A small water turbine drives a belt. Its shaft is wet at the runner's end and dry at the pulley's, with a face seal between.

Positions in mm from the wet-side face of the first bearing, positive towards the pulley:
- two 6204 bearings (bore 20, width 14) at 0 and 36, with a 22 mm spacer between their inner rings;
- an 8 mm spacer, then a stepped pulley from 58 to 100, bore 20, key 6 × 6 × 25;
- seal for a 28 mm shaft, between the runner and the first bearing;
- runner hub from −51 to −75, bore 20, key 6 × 6 × 16.

Runner and pulley must come off with ordinary spanners. Torque reaches 3 N m at stall. The belt may pull 360 N at 93. Speed is up to 1250 rpm, in silty canal water. 100 a year.

Water decides the material and the seal decides the accuracy; strength hardly matters. The belt's 360 N acts 50 mm outside the middle of the second bearing, which gives 18 N m and 23 MPa on 20 mm. I use 303 stainless, which turns freely.

The 28 mm land for the seal is the thickest part. Its ends serve as shoulders: runner on one side, first bearing on the other. The edge at the bearing is chamfered to 27 mm. Journal and seal land are turned in one chucking on a centre, so that the seal's face runs true.

Each end has an M8 thread, 18 mm deep. The shaft stops 1 mm short of the runner hub and of the pulley, so an end plate and one screw clamp each stack against its shoulder. Two keyways, 3.5 mm deep, are milled last. Overall length is 173 mm.

CAD program (CadQuery, mm):

```python
"""Turbine shaft, along z with the pulley's end up; the first bearing's wet-side face, the brief's zero, is at z = 87."""

import cadquery as cq

G1_4 = 13.157
G1_4_PITCH = 1.337
PITCH = {5: 0.8, 6: 1, 8: 1.25, 10: 1.5, 12: 1.75, 14: 2, 16: 2, 20: 2.5, G1_4: G1_4_PITCH}
KEYS = {"drum": (10, 8, 50, 5), "sprocket": (8, 7, 25, 4), "pulley": (6, 6, 25, 3.5), "runner": (6, 6, 16, 3.5)}  # DIN 6885: width, height, length, depth in the shaft
STEP_W = 14
SMALL_PULLEY_DS = (50, 71, 100)
PULLEY_W = STEP_W * len(SMALL_PULLEY_DS)
RUNNER_ZS = (3, 36)
RUNNER_HUB_Z = 12
RUNNER_BORE = 20
SEAL_SHAFT = 28
TURBINE_BEARING_W = 14
TURBINE_BEARING_ZS = (87, 123)
TURBINE_JOURNAL = 20
CLIP_Z = TURBINE_BEARING_ZS[1] + TURBINE_BEARING_W
PULLEY_SPACER_L = 8
PULLEY_START = CLIP_Z + PULLEY_SPACER_L
BELT_Z, PULLEY_END = PULLEY_START + PULLEY_W / 2, PULLEY_START + PULLEY_W
RUNNER_KEY_Z = 24
PULLEY_KEY_Z = BELT_Z - 4
END_THREAD = 18
X = cq.Vector(1, 0, 0)
Z = cq.Vector(0, 0, 1)


def turned(points):
    """A turned piece along z, from its (radius, z) section."""
    return cq.Workplane("XZ").polyline(points).close().revolve(360, (0, 0, 0), (0, 1, 0))


def key_seat(shaft, key, z):
    """The floor of a keyway on the +x side of a shaft along z."""
    width, _, length, depth = KEYS[key]
    return cq.Workplane(cq.Plane(origin=(shaft / 2 - depth, 0, z), xDir=Z, normal=X)).slot2D(length, width)


def tapped_hole(d, depth, drilled=None):
    """A blind thread from z = 0 upward, with the drilled room beyond it."""
    core, drilled = (d - PITCH[d]) / 2, drilled or depth + 3 * PITCH[d]
    return turned([(0, 0), (d / 2, 0), (d / 2, depth), (core, depth), (core, drilled), (0, drilled + 0.6 * core)])


TURBINE_SHAFT_ZS = (RUNNER_HUB_Z + 1, PULLEY_END - 1)

(wet, dry), seat, land, journal = TURBINE_SHAFT_ZS, RUNNER_BORE / 2 - 0.01, SEAL_SHAFT / 2, TURBINE_JOURNAL / 2
shoulder = TURBINE_BEARING_ZS[0]
end_hole = tapped_hole(8, END_THREAD)
shaft = (
    turned([(0, wet), (seat - 0.5, wet), (seat, wet + 0.5), (seat, RUNNER_ZS[1]), (land - 0.7, RUNNER_ZS[1]), (land, RUNNER_ZS[1] + 2), (land, shoulder - 0.5), (land - 0.5, shoulder), (journal, shoulder), (journal, dry - 1), (journal - 1, dry), (0, dry)])
    .cut(end_hole.translate((0, 0, wet)))
    .cut(end_hole.rotate((0, 0, 0), (1, 0, 0), 180).translate((0, 0, dry)))
    .cut(key_seat(RUNNER_BORE, "runner", RUNNER_KEY_Z).extrude(land))
    .cut(key_seat(TURBINE_JOURNAL, "pulley", PULLEY_KEY_Z).extrude(land))
)

result = shaft
```
